- Carries three electronic modules above a motor controller, and the post that a vehicle's lid is screwed down to.
- Datum: the deck's top; x rearward and y sideways from the shelf's centre.
- Deck: M4 threads at x = ±26, y = ±112.
- Controller underneath: x = 19 to 69, 176 mm wide. Its plugs stand at x = 54 to 70; motor leads run forward from them, up to 50 mm high, and supply leads rise straight up.
- Free length: from x = -52 (camera bracket) to 54 (plugs and rising leads).
- Post: M6 from below at x = 31, y = 0, foot at height 73.6, on an 18 mm washer 1.6 mm thick.
- Modules, M4 threads underneath: computer 88 × 78 mm, holes 64 × 52; receiver and radio 42 × 66 mm each, two holes 44 apart. Together 0.7 kg.
- The lid's seal pulls on the post with up to 80 N.
- Screws on the deck are reached only from above.
- 50 a year, dry, vibration.

A bridge over the controller's front half uses that floor twice and leaves its plugs open from above. I make it as one hat-shaped strip of 5052 sheet, 3.42 mm thick, laser-cut with all its holes and bent four times. No welding, no tool.

It is 194 mm wide outside, which leaves 5.6 mm on each side of the controller, and 90 mm long for the 88 mm computer. The feet turn outward by 23 mm, so a long key reaches their screws from above.

The top stands at 72 mm. Its underside clears the motor leads by more than 18 mm, room for the modules' screw heads.

The post sits between the computer and the two smaller modules. With 80 N in mid-span the moment is 80 × 194/4 = 3.9 N m. Across the post's 6.6 mm hole that gives 24 MPa, and the top gives about 0.5 mm, which a soft lid seal can follow.

The model, in CadQuery:

```python
"""Front shelf."""

import cadquery as cq

CLEAR = {4: 4.5, 6: 6.6}  # clearance drills
SEAT_X = -148
SHEET_T, BEND_R, SHEET_CORNER = 3.42, 3.5, 2
FOOT_BOLT = 15
FOOT_L = 23
SHELF_L, SHELF_HALF, SHELF_H, SHELF_X, SHELF_BOLT = 90, 97, 72, -179, 26
MODULES = {"Computer": ((0, -52), [(x, y) for x in (-32, 32) for y in (-26, 26)]),
           "Receiver": ((-23, 52), [(0, -22), (0, 22)]),
           "Radio": ((23, 52), [(0, -22), (0, 22)])}


def hat(half, high):
    side = [(half - SHEET_T, high - SHEET_T), (half - SHEET_T, 0), (half + FOOT_L, 0),
            (half + FOOT_L, SHEET_T), (half, SHEET_T), (half, high)]
    return side + [(-x, z) for x, z in side[::-1]]


def shelf():
    """Its x lies along the robot's y, and its y along -x."""
    spots = [(x + dx, y + dy) for (x, y), holes in MODULES.values() for dx, dy in holes]
    feet = [(s * (SHELF_HALF + FOOT_BOLT), d * SHELF_BOLT) for s in (-1, 1) for d in (-1, 1)]

    sheet = cq.Workplane("XZ").polyline(hat(SHELF_HALF, SHELF_H)).close().extrude(SHELF_L / 2, both=True)

    # inside of the bends, then the outside
    sheet = (
        sheet.edges("|Y")
        .filter(lambda e: abs(e.Center().x) < SHELF_HALF + 1 and 1 < e.Center().z < SHELF_H - 1)
        .fillet(BEND_R)
    )
    sheet = (
        sheet.edges("|Y")
        .filter(lambda e: abs(e.Center().x) < SHELF_HALF + 1 and not 1 < e.Center().z < SHELF_H - 1)
        .fillet(BEND_R + SHEET_T)
    )

    sheet = sheet.faces("<X or >X").edges("|Z").fillet(SHEET_CORNER)

    top = cq.Workplane("XY", origin=(0, 0, SHELF_H))
    return (
        sheet.copyWorkplane(top)
        .pushPoints(feet + [(y, -x) for x, y in spots])
        .hole(CLEAR[4])
        .copyWorkplane(top)
        .pushPoints([(0, -(SEAT_X - SHELF_X))])
        .hole(CLEAR[6])
    )


result = shelf()
```
